- The front of a diesel engine rests on this skid cross member through two rubber mounts, 215 kg on each.
- Datum: the skid's centreline, its underside, and the line through both mounts.
- The mounts sit at 290 mm height, 330 mm to each side. Their flanges are 146 mm wide along the skid and 226 mm across it, each with two M10 screws 190 mm apart across the skid.
- Two light guard brackets stand at the same height, 170 mm to each side and 52 mm toward the radiator. Each has a foot 40 mm along the skid by 50 mm across, and one M8 screw.
- The side rails' webs, 885 mm to each side and 305 mm high, hold the beam's ends.
- All screws go in from above, after the skid is painted.
- Yearly need: 400.

The beam takes two loads of 215 × 9.81 = 2.1 kN, each 885 − 330 = 555 mm from a rail, and must offer threads from above.

It is a channel open downward, folded from 8 mm S235, 194 mm wide and 120 mm deep, welded between the rails. Bending is 2,110 × 555 = 1.17 million N mm. On a section modulus of about 58,000 mm³ that is 20 MPa at rest, which leaves room for vibration.

The 8 mm plate also serves as the nut: an M10 thread gets 8 / 1.5 = 5 turns. So four M10 and two M8 holes are tapped straight into the top, and masked when the skid is painted.

The bends are 18 mm outside, which leaves 194 − 36 = 158 mm of flat top. The 146 mm mount flanges lie wholly on it, with their line 5 mm off the beam's middle.

The model, in OpenSCAD:

```openscad
// Engine beam.

$fn = 96;
eps = 0.01;

SIDES = [-1, 1];  // both sides of a middle line
SKID_W = 2000;
RAIL_TOP = 115;
WEB_Y = SKID_W / 2 - RAIL_TOP;

BEAM_X = 167;
BEAM_WIDTH = 194;
BEAM_DEPTH = 120;
BEAM_T = 8;
BEND_R = 1.25 * BEAM_T;  // inside radius

MOUNT_Y = 330;
FRONT_MOUNT_PITCH = 190;
FRONT_MOUNT_X = 172;
STAY_X = 120;
STAY_Y = 170;

MOUNT_BOLT_Y = [for (s = SIDES, k = SIDES) s * MOUNT_Y + k * FRONT_MOUNT_PITCH / 2];

// A rectangle hanging from the x axis, with its two top corners rounded.
module round_top(width, depth, r) {
    hull() {
        for (s = SIDES)
            translate([s * (width / 2 - r), -r])
                circle(r);
        translate([-width / 2, -depth])
            square([width, depth - r]);
    }
}

// A cross member, open downward, about the middle of its top face.
module beam(width, depth, t, r) {
    rotate([90, 0, 0])
        linear_extrude(2 * WEB_Y, center = true)
            difference() {
                round_top(width, depth, r + t);
                translate([0, -t])
                    round_top(width - 2 * t, depth - t + eps, r);
            }
}

// Round holes down through the top of the beam.
module holes(places, d) {
    for (p = places)
        translate([p[0], p[1], -BEAM_T - eps])
            cylinder(d = d, h = BEAM_T + 2 * eps);
}

difference() {
    beam(BEAM_WIDTH, BEAM_DEPTH, BEAM_T, BEND_R);
    holes([for (y = MOUNT_BOLT_Y) [FRONT_MOUNT_X - BEAM_X, y]], 10);
    holes([for (s = SIDES) [STAY_X - BEAM_X, s * STAY_Y]], 8);
}
```
